When a robot's harness is fitted, a flat gland plate closes the mouth of the motor's connection box. This part seals plate to box. It is supplied loose and pushed into place by hand, so it must stay there while the plate goes on.

Distances are from the shaft's axis; widths are symmetric about the box's centre line.
- Box face: from 77.6 to 110.9 mm. It is 98 mm wide up to 85 mm, then narrows to 76 mm.
- Recess in that face, 2 mm deep: from 80.4 to 108.1 mm. It is 80.7 mm wide up to 87.2 mm, then narrows to 62.5 mm.
- To be left open: the mouth, from 82.8 to 100 mm and 42 mm wide, and two M4 screws at 91 mm, 56 mm apart.
- Oil mist, dust and splashes.
- 4,000 a year.

It has to grip a recess and also seal on a flat plate, so a cut sheet won't do. I mould it in NBR, which stands oil.

The frame is 33 x 86 mm and follows the tapered face, with a band 5 mm wide and 4 mm thick. Mouth and screws all lie inside its one window. The screws' holes in the plate therefore open into the sealed space, and this part can't keep oil from creeping in under the heads: each screw needs an M4 sealing washer between its head and the plate.

Round the window stands a bead 2 mm high, as deep as the recess. At its root it is 0.15 mm larger than the recess on every side, and that squeeze holds the seal while the fitter brings up the plate. Toward its tip the bead tapers by 3 degrees, which eases it into the recess. The back is flat: it seals against the plate and is also where the mould parts. The outer sides have 2 degrees of draft.

CAD program (build123d, mm):

```python
"""Frame seal.

X0 is the edge nearest the shaft, 77.75 mm from the shaft's axis, and +X leads away from the shaft.
Z0 is the flat back, which meets the plate, and +Z points into the box.
"""

import math
from build123d import *

def mirrored(half):
    """The whole of an outline that is symmetric about X, from its half below the axis."""
    return half + [(x, -y, *rest) for x, y, *rest in reversed(half) if y]


def lean(height, angle):
    return abs(height) * math.tan(math.radians(angle))


def shrunk(corners, inset):
    """The corners of an outline whose sides have moved inward."""
    moved = []
    for a, b, c in zip(corners[-1:] + corners[:-1], corners, corners[1:] + corners[:1]):
        u, v = (Vector(b[:2]) - Vector(a[:2])).normalized(), (Vector(c[:2]) - Vector(b[:2])).normalized()
        p = Vector(b[:2]) + Vector(-u.Y - v.Y, u.X + v.X) * (inset / (1 + u.dot(v)))
        moved.append((p.X, p.Y, b[2] and b[2] - math.copysign(1, u.cross(v).Z) * inset))
    return moved


def outline(corners, z=0, inset=0):
    corners = shrunk(corners, inset)
    with BuildSketch(Plane.XY.offset(z)) as sketch:
        with BuildLine():
            FilletPolyline([c[:2] for c in corners], radius=[c[2] for c in corners], close=True)
        make_face()
    return sketch.sketch


def drafted(corners, z0, z1, angle, inset=0):
    """The two sections of a body that narrows from z0 to z1."""
    return [outline(corners, z0, inset), outline(corners, z1, inset + lean(z1 - z0, angle))]


FRAME_W = 33
FRAME_BAND = 5
FRAME_T = 4
FRAME_BEAD_W = 2.5
FRAME_BEAD_H = 2
FRAME = mirrored([(0, -43, 2.5), (10, -43, 8), (FRAME_W, -33, 2.5)])
FRAME_WINDOW = mirrored([(FRAME_BAND, -38, 1), (9, -38, 3), (FRAME_W - FRAME_BAND, -29.7, 1)])

with BuildPart() as part:
    loft(drafted(FRAME, 0, FRAME_T, 2), ruled=True)
    fillet(part.faces().sort_by(Axis.Z)[-1].edges(), 1)
    loft(drafted(FRAME_WINDOW, FRAME_T, FRAME_T + FRAME_BEAD_H, 3, -FRAME_BEAD_W), ruled=True)
    loft([outline(FRAME_WINDOW), outline(FRAME_WINDOW, FRAME_T + FRAME_BEAD_H, -0.3)], ruled=True, mode=Mode.SUBTRACT)

result = part.part
```
